At one corner of an overhead service walkway an electrical cabinet hangs where a railing post would stand. A short post is wanted there as a foot stop at the deck's edge.

Datum: the foot of the socket that receives it.
- Socket: square, 42 mm inside, 4 mm wall, 130 mm high. It has a 6.6 mm hole in its outer wall, 35 mm up.
- The cabinet's cable glands begin 249 mm up.
- A fitter may fall against the top with 1,500 N sideways.
- It must be removable with the cabinet off, and must not rattle.
- Dusty, abrasive air. Twelve a year.

Square tube of 40 mm drops into the 42 mm socket with 2 mm of play. An M6 screw through the socket's hole draws it against the outer wall and stops the rattle. That screw decides the wall: 5 mm gives five turns of thread, tapped straight into the tube at 35 mm up.

The post is sawn to 200 mm, so it stands 70 mm out of the socket and ends 49 mm below the glands. A push of 1,500 N at the top gives 1,500 × 70 = 105 N·m at the socket's mouth, about 17 MPa in this section. S235 is ample. Sawing, one drilled and tapped hole and paint are all the work.

The model, in CadQuery:

```python
"""Stub post."""

import cadquery as cq

RAILING = 40
POST_WALL = 5
POST_SCREW_UP = 35
STUB_POST_L = 200


def box_tube(w, h, wall, length, corner=2):
    """Hollow section along Z; its corner radius is in wall thicknesses."""
    outer = cq.Workplane("XY").rect(w, h).extrude(length).edges("|Z").fillet(corner * wall)
    inner = (
        cq.Workplane("XY")
        .rect(w - 2 * wall, h - 2 * wall)
        .extrude(length)
        .edges("|Z")
        .fillet((corner - 1) * wall)
    )
    return outer.cut(inner)


side = RAILING
wall = POST_WALL
length = STUB_POST_L
hole = 6
corner = 2

screw_hole = (
    cq.Workplane("XZ", origin=(0, -side / 2, 0))
    .center(0, POST_SCREW_UP)
    .circle(hole / 2)
    .extrude(-wall)
)

result = box_tube(side, side, wall, length, corner).cut(screw_hole)
```
